The front of a 400 A switch box on busbar trunking needs a door that keeps out dust and water jets (IP55). Positions are from the box's vertical centre line and underside; depths are from its back.

- Box: 700 x 400 mm. Its front gutter lies 278 mm deep. Inside that, 18 mm from the outline, a sealing lip reaches 292.3 mm.
- Seal: foam 10 mm thick, glued inside the door and squeezed to 6.5 mm on the lip. It pushes back with 0.5 kN in all.
- Closing: two M6 screws 309.5 mm to the left, 33 and 367 mm high.
- Hinge: concealed pins 341 mm to the right, 286.5 mm deep. It opens 105 degrees.
- Rotary handle: centred 117 mm to the left, 241 mm high. It needs a 50 mm opening and two 4.2 mm holes on a 72 mm circle, at upper left and lower right, 45 degrees from level.
- 2,000 a year, by a sheet-metal shop.

Foam pushes along all four edges, but only two screws and two hinges hold the door, 650 mm apart across its width. A flat 1.2 mm sheet would bow off the seal between them, so all four edges are folded back into a rim 18 mm deep.

- **Size:** 694 x 395 mm, which leaves 3 mm at the sides and 2.5 mm at top and bottom inside the box's outline. The face is 300 mm deep, so 6.5 mm remains for the foam.
- **Rim:** it ends 10 mm behind the lip's edge and shields the foam from jets. On opening, its right edge swings round the pin at 7.5 mm radius and clears the gutter, 8.5 mm behind the pin, by 1 mm. A rim 2 mm deeper would strike it.
- **Sides:** bevelled 10 mm wide at 30 degrees. The top and bottom rims run on behind the bevels to close the corners.
- **Screw holes:** 6.6 mm, inside the line of foam, so each needs its own sealing washer.

It is DC01, laser cut, folded, welded and powder coated white.

The model, in CadQuery:

```python
"""Door."""

from math import cos, radians, sin, tan
import cadquery as cq

HEIGHT = 400
FACE = 300
SHEET, BEND = 1.2, 1.5  # thickness and inside radius
SEAM = 0.2
DOOR_W, DOOR_H, DOOR_D, BEVEL, BEVEL_ANGLE = 694, 395, 18, 10, 30
KNOB_X, KNOB_Z, KNOB_D, KNOB_PCD, KNOB_SCREW = -117, 241, 50, 72, 4.2  # seat of the breaker's rotary handle
DOOR_SCREWS = [(-309.5, z) for z in (33, HEIGHT - 33)]


def toward(point, length, angle):
    return point[0] + length * cos(radians(angle)), point[1] + length * sin(radians(angle))


def mirrored(points):
    """Points followed by their mirror image in x, in reverse order."""
    return points + [(-a, b) for a, b in points[::-1]]


def block(workplane, points, length, edges, r):
    """Prism on points, with the given edges rounded."""
    return workplane.polyline(points).close().extrude(length).edges(edges).fillet(r)


x, z, back = DOOR_W / 2, DOOR_H / 2, DOOR_D - FACE
knee = BEVEL * tan(radians(BEVEL_ANGLE)) - FACE
flat = x - BEVEL - (SHEET + BEND) * tan(radians(BEVEL_ANGLE / 2))
fold = SHEET + BEND - FACE

# front with its bevelled sides
side = [(-x, back), (-x, knee), (BEVEL - x, -FACE)]
inside = [
    (SHEET - x, back),
    (SHEET - x, knee + SHEET * tan(radians(45 - BEVEL_ANGLE / 2))),
    (BEVEL - x + SHEET * tan(radians(BEVEL_ANGLE / 2)), SHEET - FACE),
]
reach = z - SHEET - SEAM
bottom = cq.Workplane("XY", origin=(0, 0, HEIGHT / 2 - reach))
door = block(bottom, mirrored(side), 2 * reach, "|Z exc >Y", SHEET + BEND).cut(
    block(bottom, mirrored(inside), 2 * reach, "|Z exc >Y", BEND)
)

# corner reliefs
door = door.cut(
    cq.Workplane("XY")
    .pushPoints([(0, -FACE, HEIGHT / 2 + s * z) for s in (-1, 1)])
    .box(2 * flat, DOOR_D, 2 * (2 * SHEET + BEND), combine=False)
)

# front with its top and bottom rims
low, high = HEIGHT / 2 - z, HEIGHT / 2 + z
rim = [(back, high), (-FACE, high), (-FACE, low), (back, low)]
hollow = [
    (back, high - SHEET),
    (SHEET - FACE, high - SHEET),
    (SHEET - FACE, low + SHEET),
    (back, low + SHEET),
]
left = cq.Workplane("YZ", origin=(SHEET - flat, 0, 0))
door = door.union(
    block(left, rim, 2 * (flat - SHEET), "|X exc >Y", SHEET + BEND).cut(
        block(left, hollow, 2 * (flat - SHEET), "|X exc >Y", BEND)
    )
)

# ears of the rims
ear = [(x - SHEET / 2, back), (x - SHEET / 2, knee + SEAM), (x - 0.6 * BEVEL, fold)]
for level in (high - SHEET, low):
    door = door.union(
        cq.Workplane("XY", origin=(0, 0, level)).polyline(mirrored(ear)).close().extrude(SHEET)
    )

# holes in the front
front = cq.Workplane("XZ", origin=(0, -FACE, 0))
knob_screws = [toward((KNOB_X, KNOB_Z), KNOB_PCD / 2, a) for a in (135, 315)]
for d, places in (
    (KNOB_D, [(KNOB_X, KNOB_Z)]),
    (KNOB_SCREW, knob_screws),
    (6.6, DOOR_SCREWS),
):
    door = door.copyWorkplane(front).pushPoints(places).circle(d / 2).cutBlind(-2 * SHEET)

result = door
```
